A wheel is wanted for the second reduction in a small servo's gear train. It sits on a steel pinion and turns with it.

Datum: the pinion's shoulder, on which the wheel rests; mm.

- Driven at 3.5:1 by a pinion of 10 teeth, module 0.3, 20°, shift +0.45, at 6.75 centres. That pinion is hard-anodised aluminium; its teeth are cut 0.02 thin and the coat then thickens them by 0.025. Backlash wanted: 0.06.
- Pinion stub to grip: 9 hardened teeth, module 0.3, shift +0.45, cut 0.02 thin, tips turned to Ø3.1, 2.0 long.
- Bush faces overhang the teeth at +2.1, and the gear can rise by 0.1. Another wheel turns below, its top at −0.3.
- Torque at stall 0.11 N·m; lithium grease.
- 100,000 a year.

With 35 teeth and a shift of −0.45 the wheel fits the given centres exactly. Brass C360 runs well against an anodised pinion and cuts cleanly at module 0.3.

The face is 1.8 mm wide. That leaves the stub 0.2 proud to take the thrust, and still 0.2 between teeth and bushes when the gear is at the top of its play. Stall puts 0.11 / 0.00525 = 21 N on the teeth: 39 MPa over face and module, or about 200 MPa at the root with a form factor of 5, which brass bears.

The hole is broached to the stub's own tooth form, 0.02 tight on tips and flanks. The soft brass gives way to the hardened stub, so the press both centres and drives. The wheel is then hobbed on that hole, which keeps the teeth true to it. Its teeth are 0.065 thin: 0.02 + 0.065 − 0.025 leaves the 0.06 of backlash.

The model, in CadQuery:

```python
"""Second wheel."""

import math
import cadquery as cq


def polar(radius, degrees):
    return radius * math.cos(math.radians(degrees)), radius * math.sin(math.radians(degrees))


PRESSURE_ANGLE, SHIFT, THINNING = 20, 0.45, 0.02
COATED_THINNING = 0.065  # a wheel whose mesh has an anodised gear: 0.06 of backlash is left after the coat
PINION_TIP_CUT, TOOTH_CHAMFER = 0.15, 0.1  # modules off a pinion's tips; at the ends of the teeth
# gears: module, teeth, shift, thinning
SECOND_WHEEL = (0.3, 35, -SHIFT, COATED_THINNING)
SECOND_PINION = (0.3, 9, SHIFT, THINNING)
SOFT_FIT = (0.02, 0.02)  # how tight a brass or aluminium wheel is on its stub: over the tips, across each tooth
FACE, STUB, PILOT = 1.8, 3.1, 2.4


def tip_radius(gear):
    module, teeth, shift, _ = gear
    return module * (teeth / 2 + 1 + shift - PINION_TIP_CUT * (shift > 0))


def tooth_gaps(gear, width, thinner=0):
    """All gaps of an involute gear, with a tooth on +X."""
    m, z, x, thinning = gear
    angle = math.radians(PRESSURE_ANGLE)
    base, root, tip = m * z / 2 * math.cos(angle), m * (z / 2 - 1.25 + x), tip_radius(gear) + 0.01
    involute = lambda a: math.tan(a) - a
    tooth = (math.pi * m / 2 + 2 * x * m * math.tan(angle) - thinning - thinner) / (m * z) + involute(angle)
    half = lambda r: math.degrees(math.pi / z - tooth + involute(math.acos(min(base / r, 1))))
    radii = (root, base, 0.6 * base + 0.4 * tip, tip)
    upper = [polar(r, half(r)) for r in radii]
    lower = [polar(r, -half(r)) for r in radii]
    gap = (
        cq.Workplane("XY")
        .moveTo(*upper[0])
        .lineTo(*upper[1])
        .threePointArc(upper[2], upper[3])
        .lineTo(tip + m, 0)
        .lineTo(*lower[3])
        .threePointArc(lower[2], lower[1])
        .lineTo(*lower[0])
        .threePointArc((root, 0), upper[0])
        .close()
        .extrude(width)
        .val()
    )
    return cq.Workplane("XY").polarArray(0, 180 / z, 360, z).eachpoint(lambda loc: gap.moved(loc))


def stub_socket(pinion, width):
    """The broached hole of a wheel, for its pinion's stub teeth."""
    tips, flanks = SOFT_FIT
    return (
        cq.Workplane("XY")
        .circle((STUB - tips) / 2)
        .extrude(width)
        .cut(tooth_gaps(pinion, width, flanks))
        .union(cq.Workplane("XY").circle(PILOT / 2).extrude(width))
    )


wheel = (
    cq.Workplane("XY")
    .circle(tip_radius(SECOND_WHEEL))
    .extrude(FACE)
    .edges("%CIRCLE")
    .chamfer(TOOTH_CHAMFER)
    .cut(tooth_gaps(SECOND_WHEEL, FACE))
    .cut(stub_socket(SECOND_PINION, FACE))
)

result = wheel
```
